Design the shaft that joins a gear drive to the lift screw of a water gate. Heights are from the head's floor.

- Bearings, bore 12, stacked from -5.3 to 35.7: thrust bearing, 10 mm fixed web, thrust bearing, spacer, radial bearing. An M12 × 1 lock nut, 7.6 high, clamps them from above.
- Shaft seal for 22 mm at -24.5 to -17.5.
- The screw comes from below. Its journal, 10 mm, ends at -28 and comes with a 4 mm cross hole at -38; its shoulder is at -51. It pushes up with 2,800 N when the gate is wound shut by hand, and pulls down as hard when a stuck gate is wound open.
- A wheel, bore 10, runs free at 46 to 58. A hub, bore 10, at 58.2 to 84 must turn with the shaft.
- Above 84 an 8 mm nut driver applies 5 N m.
- Damp air, grease; 200 a year.

Diameters fall from the bottom up, so bearings, wheel and hub all slide on from above. The shaft is turned from 303 stainless, which resists damp and machines freely, and is 146 long.

The lower 45 mm is a 22 mm sleeve: seal track outside, and inside a 10 mm socket, 22 deep. The screw's end bears on the socket's floor, so closing thrust goes straight into the shaft. A 4 mm cross hole takes a pin for pull and torque. The sleeve's top is the shoulder for the lower thrust bearing.

The 12 mm journal ends in the M12 × 1 thread. A relief from 35 to 37 lets the nut reach the bearing. Above it the stem is 9.95, which lets the wheel turn freely; a 3 mm cross hole at 78 pins the hub. The top 12 mm is an 8 mm hexagon, in which 5 N m gives about 50 MPa of shear.

The model, in CadQuery:

```python
"""Drive shaft."""

import cadquery as cq

LEAD_IN = 0.5
SCREW_JOURNAL = 10
COUPLING_PIN = (4, 20)
HUB_PIN = (3, 18)
BLOCK_H = 36
JOURNAL = 12
RADIAL_H = 10
RADIAL_FLOAT = 0.3
THRUST_H = 9  # height
LIP_D = 22
LIP_LEAD = (1.2, 3)
SPACER_H = 3
WEB_H = 10
RADIAL_Z = BLOCK_H - RADIAL_FLOAT - RADIAL_H
WEB_TOP = RADIAL_Z - SPACER_H - THRUST_H
SHOULDER_Z = WEB_TOP - WEB_H - THRUST_H
SHAFT_LOW, SOCKET_DEEP, SOCKET_PIN_Z = -50, 22, -38
RELIEF_D, RELIEF_W = 10.5, 2
STEM_D, STEM_PLAY, HEX_AF, HEX_L = 10, 0.05, 8, 12
WHEEL_Z = 46
HUB_TOP = 84
HUB_PIN_Z = 78


def half_section(*points):
    """A turned piece's half section, from (radius, z) corners."""
    return cq.Workplane("XZ").polyline(points).close()


THREAD_Z = BLOCK_H + 1  # the lock nut's thread begins above its relief

sleeve, seat, socket, stem, top = LIP_D / 2, JOURNAL / 2, SCREW_JOURNAL / 2, (STEM_D - STEM_PLAY) / 2, HUB_TOP + HEX_L
lead_r, lead_l = LIP_LEAD
shaft = half_section(
    (0, SHAFT_LOW + SOCKET_DEEP),
    (socket, SHAFT_LOW + SOCKET_DEEP),
    (socket, SHAFT_LOW + LEAD_IN),
    (socket + LEAD_IN, SHAFT_LOW),
    (sleeve - lead_r, SHAFT_LOW),
    (sleeve, SHAFT_LOW + lead_l),
    (sleeve, SHOULDER_Z - lead_l),
    (sleeve - lead_r, SHOULDER_Z),
    (seat, SHOULDER_Z),
    (seat, THREAD_Z - RELIEF_W),
    (RELIEF_D / 2, THREAD_Z - RELIEF_W),
    (RELIEF_D / 2, THREAD_Z),
    (seat, THREAD_Z),
    (seat, WHEEL_Z - 0.4),
    (seat - 0.4, WHEEL_Z),
    (stem, WHEEL_Z),
    (stem, top - 1),
    (stem - 1, top),
    (0, top),
).revolve(360, (0, 0, 0), (0, 1, 0))

# for an 8 mm nut driver
shaft = shaft.cut(
    cq.Workplane("XY", origin=(0, 0, HUB_TOP))
    .circle(STEM_D)
    .polygon(6, HEX_AF, circumscribed=True)
    .extrude(HEX_L)
    .rotate((0, 0, 0), (0, 0, 1), 30)
)

for d, z in ((COUPLING_PIN[0], SOCKET_PIN_Z), (HUB_PIN[0], HUB_PIN_Z)):
    shaft = shaft.cut(cq.Workplane("XZ", origin=(0, LIP_D, z)).circle(d / 2).extrude(2 * LIP_D))

result = shaft
```
